We want to cool the arc gas of a circuit breaker before it leaves the arc chute, with a screen in the chamber over the splitter plates. There is one chute a pole, so 9,000 screens a year.

Take the middle of the chamber's floor as datum. The chamber measures 55.9 x 77.7 mm at the floor, its narrowest level, and its roof is 27 mm up. Gas enters through 13 floor slots, each 50 x 2.6 mm at 5.5 mm pitch along the longer side, and leaves through 13 like them in the roof. The floor's row is centred 2.25 mm from the datum toward the breaker's front, the roof's 0.5 mm toward its rear. Keep both sets of slots clear.

The screen is dropped in from above before the roof is screwed on. Floor and roof are all that can hold it, and it mustn't rattle or tip. It meets short blasts of hot gas with metal spatter when the breaker interrupts up to 80 kA; the pressure is still to be measured.

The screen needs plenty of metal surface in the gas and has to hold itself in place. I cut and perforate it in 1 mm DC01 sheet, fold it and nickel-plate it against rust.

- **Height:** the perforated plate lies halfway up, 13 mm from floor and roof. Jets from the slots can spread there before they meet the holes.
- **Holes:** 117 of 3.5 mm at 5.5 mm pitch, 1126 mm² open. The 2 mm lands between them take up heat.
- **Feet and ears:** two feet fold down to the floor and two ears fold up toward the roof. Together they stand 26.5 mm high, and a spring tongue in the top edge of each ear rises to 27.5 mm, so the roof presses the screen down and it needs no screws. Plain ears of 26.9 mm would leave 0.1 mm play, but the folded height and the chamber's easily vary by 0.2 mm each: some screens would be loose and others would keep the roof off its seat. The tongues and the room over the ears take up 0.5 mm either way, more than the 0.4 mm that these add up to.
- **Tongues:** each is 2 mm high and lies level over a 1.5 mm slit, 1 mm under the ear's edge, with a nose at its tip for the roof to press on. It presses with about 1 N, the two together with four times the screen's weight. They point opposite ways, so that both feet are pressed alike. A blast can lift the screen until the ears meet the roof. A tongue that sloped up to its tip would then be pressed flat and kink at its root, and the screen would be loose. With only the nose touching, 60 mm from the root, the stress there is about 175 MPa. That is a quarter over the 140 MPa at which the softest DC01 yields, and the tongue still springs back within a few hundredths of a millimetre.
- **Outline:** 55.4 x 77.2 mm, about 0.25 mm clear on each side at the floor. The corners are left out so that feet and ears fold without meeting.

CAD program (CadQuery, mm):

```python
"""Chute screen. Perforated steel cools the gas before it leaves; it stands on the chamber's floor (the baffle), and the chamber's roof (the cap) presses on the tongues in its ears."""

import cadquery as cq

CHUTE_Y, SPLITTER_Z = (124, 214), (264, 332)
CHUTE_TOP = 360.5
CAP_FLOOR = 2.5
BAFFLE_FLOOR = 4


def folded(thickness, radius, length, width, height):
    """A channel of bent sheet along x, open downwards, from its outside sizes and inside radius."""
    inside = (
        cq.Workplane("XY")
        .box(length, width - 2 * thickness, height - thickness, centered=(True, True, False))
        .edges("|X and >Z")
        .fillet(radius)
    )
    return (
        cq.Workplane("XY")
        .box(length, width, height, centered=(True, True, False))
        .edges("|X and >Z")
        .fillet(radius + thickness)
        .cut(inside)
    )


high, side, end = CHUTE_TOP + CAP_FLOOR - SPLITTER_Z[1] - BAFFLE_FLOOR, 27.2, (CHUTE_Y[1] - CHUTE_Y[0]) / 2 - 6.9

legs = folded(1, 1, 49, 2 * end + 1, high / 2 + 0.5)
ears = (
    folded(1, 1, 70, 2 * side + 1, high / 2 + 1.5)
    .rotate((0, 0, 0), (1, 0, 0), 180)
    .rotate((0, 0, 0), (0, 0, 1), 90)
    .translate((0, 0, high + 1))
)
holes = cq.Workplane("XY").rarray(5.5, 5.5, 9, 13).circle(3.5 / 2).extrude(high)

# Trims an ear to 0.5 under the roof and frees its tongue, drawn unpressed with the nose at its tip 0.5 over the roof's level; only the nose may touch the roof
edge = high - 0.5
tongue = [(-31, edge), (-31, edge - 1), (29, edge - 1), (29, edge + 1), (31, edge + 1), (31, edge - 3), (-31, edge - 3)]
slit = [(-31, edge - 4.5), (32, edge - 4.5), (32, edge)]
above = [(36, edge), (36, edge + 2), (-36, edge + 2), (-36, edge)]
trim = cq.Workplane("YZ").polyline(tongue + slit + above).close().extrude(side + 1)

result = legs.union(ears).cut(holes).cut(trim).cut(trim.rotate((0, 0, 0), (0, 0, 1), 180))
```
